We need a cover for the place where a robot's cable bundle comes up through a flat horizontal plate. Take the plate's top as z = 0 and the slot's centre as origin. The slot is 150 mm long in x and 56 wide, with round ends.

The bundle is about 30 mm thick. It rises near x = +40, leans over and leaves above the plate toward −x, so that side stays open. There a 17 mm branch turns back toward +x along a wall. It passes over the −y screw with its centre 74 mm up, at y = −46. The hood must close the +x end of the slot against weld spatter and stand a knock from a hand. It never touches a moving part.

Two M5 threads wait at x = 20, y = ±49, in a flat seat 28 mm long in x and 114 wide. The wall stands at the seat's −y end: the seat is cut 2 mm into its foot, and from 12 mm up the wall reaches out to y = −55. The cables are already in place when the hood goes on. 400 a year.

The hood has to come down over laid cables, so it is a shell open below and toward −x. It runs from x = −10 to 84, past the slot's end at 75, and is 80 mm wide and 72 high. That leaves 74 × 69 mm inside, ample for a 30 mm bundle that is still leaning over.

The far top edge is rounded on 66 mm and the long edges on 28, so the branch passes the −y edge with almost 9 mm to spare. The rim of the mouth at x = −10 lies close to where the cables turn, and a square edge could chafe one that is pushed against it: both its edges are rounded by 1 mm. Walls are 3 mm all over.

One foot, 24 × 110 and 4 thick, reaches out on both sides to the two screws and fits the 28 × 114 seat with 2 mm to spare all round. Above the seat the wall leaves the foot's −y end no play. So the hood slides in from +x under the branch, held 2 mm toward +y and just over 12 mm up, then drops and is pushed home.

I print it in PA12 powder. The part carries no load beyond a knock, and 400 a year need no mould. The powder supports the arched roof while it is built.

The part in CadQuery (millimetres):

```python
"""Cable hood. Over the slot in the column's plate, open toward -x."""

import cadquery as cq

CLEARANCE = {3: 3.4, 4: 4.5, 5: 5.5, 6: 6.6, 8: 9, 10: 11}


def dome(length, height, bend, half_width, r):
    """A block from the mouth at x = -10, bent down at its far end and rounded along both sides."""
    return (
        cq.Workplane("XZ")
        .moveTo(-10, 0)
        .lineTo(length, 0)
        .lineTo(length, height - bend)
        .tangentArcPoint((length - bend, height), relative=False)
        .lineTo(-10, height)
        .close()
        .extrude(half_width, both=True)
        .faces("<Y or >Y")
        .edges("not (<X or <Z)")
        .fillet(r)
    )


HOOD_SCREWS = [(20, -49), (20, 49)]

hood = dome(84, 72, 66, 40, 28)
flange = (
    cq.Workplane("XY")
    .box(24, 110, 4, centered=(True, True, False))
    .edges("|Z")
    .fillet(6)
    .translate((HOOD_SCREWS[0][0], 0, 0))
)
room = dome(81, 69, 63, 37, 25)
screw_holes = cq.Workplane("XY").pushPoints(HOOD_SCREWS).circle(CLEARANCE[5] / 2).extrude(4)

hood = hood.union(flange).cut(room).cut(screw_holes)
hood = hood.faces("<X").edges("not <Z").fillet(1)  # the mouth's rim, beside the cables

result = hood
```
